A pool robot sucks dirt through a slot 245 mm wide in its underside, and this part, just behind the slot, must stop grit from passing under while it gives way to bumps and drain covers. It is clamped against the chassis's flat underside, 22 mm above the pool floor, in a recess 245.6 mm long, 8 mm wide and 1.4 mm high whose front 2.4 mm is a groove 2.6 mm deep; the next part behind begins 24 mm from the front of that groove. It works in chlorinated water, mostly driving forward, and 30,000 are needed a year.

The section is the same from end to end, so I extrude it in a soft TPE and cut it to 245 mm; no mould is needed. A strap 1.6 mm thick lies in the 1.4 mm recess and is pinched by 0.2 mm. Pinching alone could let a snagged lip creep out, so the front edge has a heel, 2 mm wide and 2.6 mm deep, that hooks into the groove.

The lip hangs down and leans rearward, so that a bump met while driving forward folds it back instead of catching it. It thins from about 2.4 mm at the root to 1.1 mm at the tip, which spreads the bending along the lip instead of crowding it at the root. The tip ends 24 mm below the chassis, 2 mm lower than the floor, so it wipes a flat floor and drags on it lightly. It reaches 18 mm back from the heel's front, which leaves 6 mm free before the next part; bent by the floor, it reaches about 4 mm further and still stays clear.

Wiping is the lip's main task: under a tip that stopped 3 mm above the floor, sand and any grit finer than 3 mm would pass. Of the 2 mm, the tyres take about 0.5 mm, as they stretch over their rims and lift the chassis, and a soft extrusion may come out 1 mm short, which still leaves 0.5 mm. The price is a tip that wears. Driving backward, the lip is also too long to swing through upright and has to buckle forward, which adds drag, but the robot mostly drives forward.

The model, in CadQuery:

```python
"""Scraper."""

import cadquery as cq

FLOOR_Z = 22
INTAKE_W = 245
SCRAPER = [(-88, FLOOR_Z), (-88, FLOOR_Z - 2.6), (-86, FLOOR_Z - 2.6), (-86, FLOOR_Z - 1.6), (-80, FLOOR_Z - 1.6), (-71, -2), (-70, -1.6), (-78, FLOOR_Z)]  # the tip wipes the pool floor, which lies at z = 0
SIDE = "YZ"  # outlines in y, z; offsets are x

scraper = (
    cq.Workplane(SIDE)
    .polyline([(y - SCRAPER[0][0], z - FLOOR_Z) for y, z in SCRAPER])
    .close()
    .extrude(INTAKE_W / 2, both=True)
)

result = scraper
```
